- Job: carries the magnetic flux up through one end coil of a three-phase 50 Hz transformer core.
- Flux: the coil has 11.55 V a turn; keep the steel at or below 1.7 T.
- Coil: its bore is 156 × 240 mm with corners of radius 42. Leave at least 2 mm for packing on each 240 mm side. The coil is 420 mm high.
- Yokes: one above and one below, with centre lines 305 mm from the limb's mid-height. Their strips are cut to match this part's widths, and the flux turns toward the core's middle.
- It stands in hot mineral oil, clamped at the yokes.
- Two in each core, so 600 a year.

At 11.55 V a turn and 1.7 T the limb needs 306 cm² of steel, inside a bore with large round corners. Even the largest plain block that clears those corners, about 140 × 205 mm, would run at 1.9 T with 4 % lost between the sheets.

So I stack three widths: 150 mm strips 170 mm thick, then 130 mm out to 210, then 100 mm out to 234. The steps follow the corner radius and bring the net section to 318 cm², or 1.64 T. That leaves 3 mm on each side for packing.

Grain-oriented steel carries flux best along its rolling direction, so the strips run lengthwise and end in 45° mitres, where the flux turns into the yoke. The widest strip is 760 mm long on the outside and 460 mm on the window side, which clears the 420 mm coil. A cut-to-length line shears the strips; they are then stacked.

CAD program (build123d, mm):

```python
"""Outer limb. Mitred at both ends; the window lies toward +x."""

from build123d import *

WINDOW = 460
PACKETS = ((150, 170), (130, 210), (100, 234))  # strip width, and the stack out to that packet
LIMB_W = PACKETS[0][0]


def about(size, middle=0):
    return middle - size / 2, middle + size / 2


def outline(*corners):
    """A polygon; a third number rounds its corner."""
    with BuildSketch() as sketch:
        Polygon(*[c[:2] for c in corners], align=None)
        for u, v, radius in [c for c in corners if len(c) == 3]:
            fillet(sketch.vertices().sort_by_distance((u, v, 0))[0], radius)
    return sketch.sketch


def prism(sketch, start, end, along="Z", mode=Mode.ADD):
    """Extrudes a sketch between two places on an axis."""
    plane, sign = {"X": (Plane.YZ, 1), "Y": (Plane.XZ, -1), "Z": (Plane.XY, 1)}[along]
    extrude(plane.offset(sign * min(start, end)) * sketch, amount=abs(end - start), dir=plane.z_dir * sign, mode=mode)


half = (WINDOW + LIMB_W) / 2
with BuildPart() as limb:
    for width, stack in PACKETS:
        w = width / 2
        prism(outline((-w, -half - w), (w, w - half), (w, half - w), (-w, half + w)), *about(stack), "Y")

result = limb.part
```
